On a moving bracket of an exhibition arm, an in-line cable connector has to be held so that the arm's wiring can be unplugged without the socket coming along. The socket is 18 mm wide, 15 mm long and 7 mm thick, and lies flat on the bracket; the plug, 16 mm wide and 5 mm thick, goes in from below, and the loom enters from above. From a datum midway between two M3 threads in the bracket, 12.5 mm to either side, the socket's mouth lies 12.5 mm down; the bracket's edge is 17 mm to one side, the whole turns 90° each way with the arm, and one is needed a year.

What matters is that the socket can't slide when the plug is pulled. A strap over it would rely on friction, so I print a small nylon block that traps it in a pocket of 18.4 × 15.4 × 7 mm against the bracket.

A channel 16.6 mm wide runs through the block from top to bottom. It lets plug and wires pass but is narrower than the socket, so 0.9 mm lips remain at both ends of the pocket and hold it either way.

The block is 33 mm wide, which keeps it inside the bracket's edge, and 28 mm high. At 9 mm thick it has 2 mm over the socket. Two 3.4 mm holes take M3 screws, with their heads sunk 2 mm; 1.6 mm of nylon stays between each hole and the pocket. The upper and lower front edges are rounded 1.5 mm.

CAD program (build123d, mm):

```python
"""Terminal block. It clamps the arm's in-line socket to the carrier, between two pairs of lips. y points up."""

from functools import cache
from build123d import *

BASE = (Align.CENTER, Align.CENTER, Align.MIN)
CLEAR = {1.6: 2, 2: 2.4, 2.5: 2.9, 3: 3.4, 4: 4.5, 5: 5.5, 6: 6.6}  # ISO 273 medium; M1.6, whose holes are printed, coarse
TERMINAL_SIZE = (33, 28, 9)
TERMINAL_SCREW_X = (-12.5, 12.5)
ARM_SOCKET = (18, 15, 7)
ARM_PLUG = (16, 10, 5)
ARM_SOCKET_END = -12.5


def outline(points, plane=Plane.XY):
    """A sketch through corners (x, y); a third number rounds the corner, or chamfers it if it is negative."""
    corners = [p[:2] for p in points]
    if sum(a[0] * b[1] - b[0] * a[1] for a, b in zip(corners, corners[1:] + corners[:1])) < 0:
        corners.reverse()
    with BuildSketch(plane) as sketch:
        Polygon(*corners, align=None)
        for x, y, size in (p for p in points if len(p) == 3):
            corner = sketch.vertices().sort_by_distance((x, y, 0))[0]
            fillet(corner, size) if size > 0 else chamfer(corner, -size)
    return sketch.sketch


def half_section(*points):
    """The sketch (radius, z) that a round piece is revolved from."""
    return outline(list(points), Plane.XZ)


@cache
def hole_tool(*points):
    with BuildPart() as tool:
        revolve(half_section(*points), Axis.Z)
    return tool.part


def drill(d, depth, point=False):
    """A hole down from each current location, with the drill's point if it is blind."""
    add(hole_tool((0, 0), (d / 2, 0), (d / 2, -depth), (0, -depth - 0.3 * d * point)), mode=Mode.SUBTRACT)


(width, height, thick), (socket_w, socket_l, socket_t) = TERMINAL_SIZE, ARM_SOCKET
with BuildPart() as block:
    Box(width, height, thick, align=BASE)
    fillet(block.edges().filter_by(Axis.X).group_by(Axis.Z)[-1], 1.5)
    Box(ARM_PLUG[0] + 0.6, height, socket_t, align=BASE, mode=Mode.SUBTRACT)
    with Locations((0, ARM_SOCKET_END + socket_l / 2, 0)):
        Box(socket_w + 0.4, socket_l + 0.4, socket_t, align=BASE, mode=Mode.SUBTRACT)
    with Locations(*[(x, 0, thick) for x in TERMINAL_SCREW_X]):
        drill(CLEAR[3], thick)
        drill(6, thick - socket_t)

result = block.part
```
